Behind each engine nacelle the wing needs a fixed trailing edge between two flaps. It also carries the flaps' shaft. Measure back and up from the wing's leading edge, and sideways from the nacelle's centre.

- The wing's rear web ends at 285 back, its skins, 0.8 mm thick, at 292. Their outer faces there are at +24.9 and -5.1.
- Flap ends: 128 either side.
- Flap shaft: 8 mm, at 300 back and 9.3 up, in plain bushes of 10 mm outside and 6 mm length, one at each end of your part.
- A lever 8 mm thick hangs from the shaft, 57 mm inboard, reaches 27 mm from its axis and swings 35° forward, from 30° aft of straight down. Its clamp screw needs a key from outside; with the lever aft, the screw's head faces aft and 30° up. A pushrod's joint, 11 mm across, sits on the lever's face towards the nacelle's centre, 22 mm from the shaft's axis, and stands out 9 mm with its screw.
- The nacelle's fairing is held by two M3 screws from below, at 338 back, ±40.

The lever takes up to 145 N. Left and right nacelles both need one: 24 a year.

A hollow wedge with bush seats, screw bosses and lever slots is awkward in sheet, but simple in printed nylon.

It is 252 mm wide, which leaves 2 mm to each flap. A tongue at the front goes between the wing skins up to the rear web, so glue holds it on three faces. From there two flat faces run back to an edge 2 mm thick, 423 mm behind the leading edge.

The underside is 1 mm thick and the sloping top 0.9 to 1.3 mm. The end walls are 3 mm, but thicken to 8 mm round the shaft. There the bushes sit 6 mm deep, and the nearer one takes about three quarters of the 145 N.

Slots for the lever, with a 6.5 mm hole for the key, are cut on both sides of the centre. One piece then fits either nacelle. Two 8.5 mm bosses take the fairing's threaded inserts, and an 8 mm hole in each end lets the powder out.

The part in build123d (millimetres):

```python
"""Nacelle tail."""

import math
from build123d import *

SIDES = (-1, 1)  # right, left
GLUE = 0.15  # bond line
THIN = 1.0  # underside
END_RIB_T = 3  # end walls
CHORD, TIP_CHORD, THICK, CAMBER = 385, 345, 0.15, 0.04
BREAK_Y = 1110
TIP_Y = 1835
SKIN, SKIN_X = 0.8, -292  # thickness, rear edge; aircraft birch plywood with its grain at 45 degrees
REAR_SPAR_X = -285
FLAP_HINGE = (-300, 9.3)
TORQUE_D = 8
BUSH_D = 10
BUSH_L = 6
NACELLE_TAIL_W, NACELLE_TAIL_X = 252, -423
KEEL_Y = 70
FAIRING_SCREWS = [(-338, s * 40) for s in SIDES]
SERVO_TIP = 15.4
BALL_W = 6
LEVER_T = 8
SERVO_BACK = SERVO_TIP + 2 + BALL_W / 2  # from the lever's pushrod to the seat of its servo, which is KEEL_Y from the nacelle's centre
CUT = Mode.SUBTRACT
FORE = (1, 0, 0)
LEFT = (0, 1, 0)
RIGHT = (0, -1, 0)
FAR = 3000


def facing(at, z, x=None):
    """A place whose z axis points along z."""
    return Location(Plane(origin=at, z_dir=z, x_dir=x or (LEFT if abs(z[0]) == 1 else FORE)))


def spots(points, z=0, base=Location()):
    return [base * Pos(x, y, z) for x, y in points]


def buttock(y):
    """The plane along the aircraft at y; its own x and y are the aircraft's x and z, and it faces right."""
    return facing((0, y, 0), RIGHT)


def box(x0=-FAR, x1=FAR, y0=-FAR, y1=FAR, z0=-FAR, z1=FAR):
    (x0, x1), (y0, y1), (z0, z1) = sorted((x0, x1)), sorted((y0, y1)), sorted((z0, z1))
    return Solid.make_box(x1 - x0, y1 - y0, z1 - z0, Plane((x0, y0, z0)))


def pins(places, d, z0, z1, mode=Mode.ADD):
    """A round boss at each place, from z0 to z1 along its axis."""
    add([Solid.make_cylinder(d / 2, z1 - z0, Plane(p).offset(z0)) for p in places], mode=mode)


def holes(places, d, z0, z1):
    pins(places, d, z0, z1, CUT)


def prism(place, corners, z0, z1, mode=Mode.ADD):
    plane = Plane(place).offset(z0)
    extrude(plane * Face(Wire.make_polygon(corners)), amount=z1 - z0, dir=plane.z_dir, mode=mode)


def foil(x, side, chord=CHORD, thick=THICK, camber=CAMBER):
    """Height of the upper (1) or lower (-1) surface at x behind the nose; the trailing edge is 1.2 thick."""
    u = abs(x) / chord
    half = 5 * thick * (0.2969 * math.sqrt(u) - 0.126 * u - 0.3516 * u ** 2 + 0.2843 * u ** 3 - 0.1036 * u ** 4)
    line = (0.8 * u - u * u) / 0.16 if u < 0.4 else (0.2 + 0.8 * u - u * u) / 0.36
    return chord * (camber * line + side * half) + side * 0.6 * u


def chord_at(y):
    return CHORD + (TIP_CHORD - CHORD) * max(y - BREAK_Y, 0) / (TIP_Y - BREAK_Y)


def contour(side, end, inset=0, count=16, **section):
    """Points (x, z) of one surface from the nose back to x = end, inset under the skin."""
    points = [(-inset, 0)]
    for k in range(1, count + 1):
        x = end * (k / count) ** 2
        rise = (foil(x - 0.01, side, **section) - foil(x, side, **section)) / 0.01
        slant = math.hypot(1, rise)
        if k < count:
            points.append((x - side * inset * rise / slant, foil(x, side, **section) - side * inset / slant))
        else:
            points.append((x, foil(x, side, **section) - side * inset * slant))
    return points


def spanned(face_at, y0, y1):
    """A straight-lined body between the sections at y0 and y1."""
    return Solid.make_loft([(buttock(y) * face_at(y)).outer_wire() for y in (y0, y1)], ruled=True)


FLAP_SLOPE = -30


def on_flap_hinge(y):
    """A place on the flap's tube, square to the lever's cross screw."""
    return Pos(FLAP_HINGE[0], y, FLAP_HINGE[1]) * Rot(0, -FLAP_SLOPE, 0)


def across(x, z):
    return [buttock(0) * Pos(x, z)]


def inside_skin(x, side, y=0):
    return contour(side, x, SKIN + GLUE, chord=chord_at(y))[-1][1]


def tongue(y0, y1):
    """The front of a fixed trailing edge, which goes between the skins and on to the rear spar."""
    outline = lambda y: [(x, inside_skin(x, s, y)) for x, s in ((REAR_SPAR_X, -1), (REAR_SPAR_X, 1), (SKIN_X - 2, 1), (SKIN_X - 2, -1))]
    return spanned(lambda y: Face(Wire.make_polygon(outline(y))), y0, y1)


def bush_seats(half):
    ends = [facing((FLAP_HINGE[0], s * half, FLAP_HINGE[1]), (0, s, 0)) for s in SIDES]
    holes(ends, TORQUE_D + 0.8, -12, 1)
    holes(ends, BUSH_D, -BUSH_L, 1)
    holes(across(-325, 6), 8, -half, half)  # lets the powder out


half, front = NACELLE_TAIL_W / 2, SKIN_X - 0.4
top, floor = foil(front, 1), foil(front, -1)
lever_y = KEEL_Y - SERVO_BACK + (BALL_W + LEVER_T) / 2
with BuildPart() as tail:
    prism(buttock(0), [(front, floor), (front, top), (NACELLE_TAIL_X, floor + 2), (NACELLE_TAIL_X, floor)], -half, half)
    add(tongue(-half, half))
    with BuildPart(mode=CUT):
        prism(buttock(0), [(REAR_SPAR_X - 1.5, -2), (REAR_SPAR_X - 1.5, 21.5), (front - 3, 21.5), (front - 4, top - 1.8), (NACELLE_TAIL_X + 12, floor + 3.2),
                           (NACELLE_TAIL_X + 12, floor + THIN), (front - 4, floor + THIN), (front - 3, -2)], END_RIB_T - half, half - END_RIB_T)
        add([box(FLAP_HINGE[0] - 10, 0, s * (half - 8), s * half) for s in SIDES], mode=CUT)
    pins(spots(FAIRING_SCREWS, floor), 8.5, 0.5, 8)
    holes(spots(FAIRING_SCREWS, floor), 4, -1, 8)
    bush_seats(half)
    for s in SIDES:  # way for the flap lever, and for its cross screw
        add(box(-326, REAR_SPAR_X - 3, s * (lever_y - 18), s * (lever_y + 7), -10, 0), mode=CUT)
        holes([on_flap_hinge(s * lever_y) * Rot(0, -90, 0)], 6.5, 0, 40)

result = tail.part
```
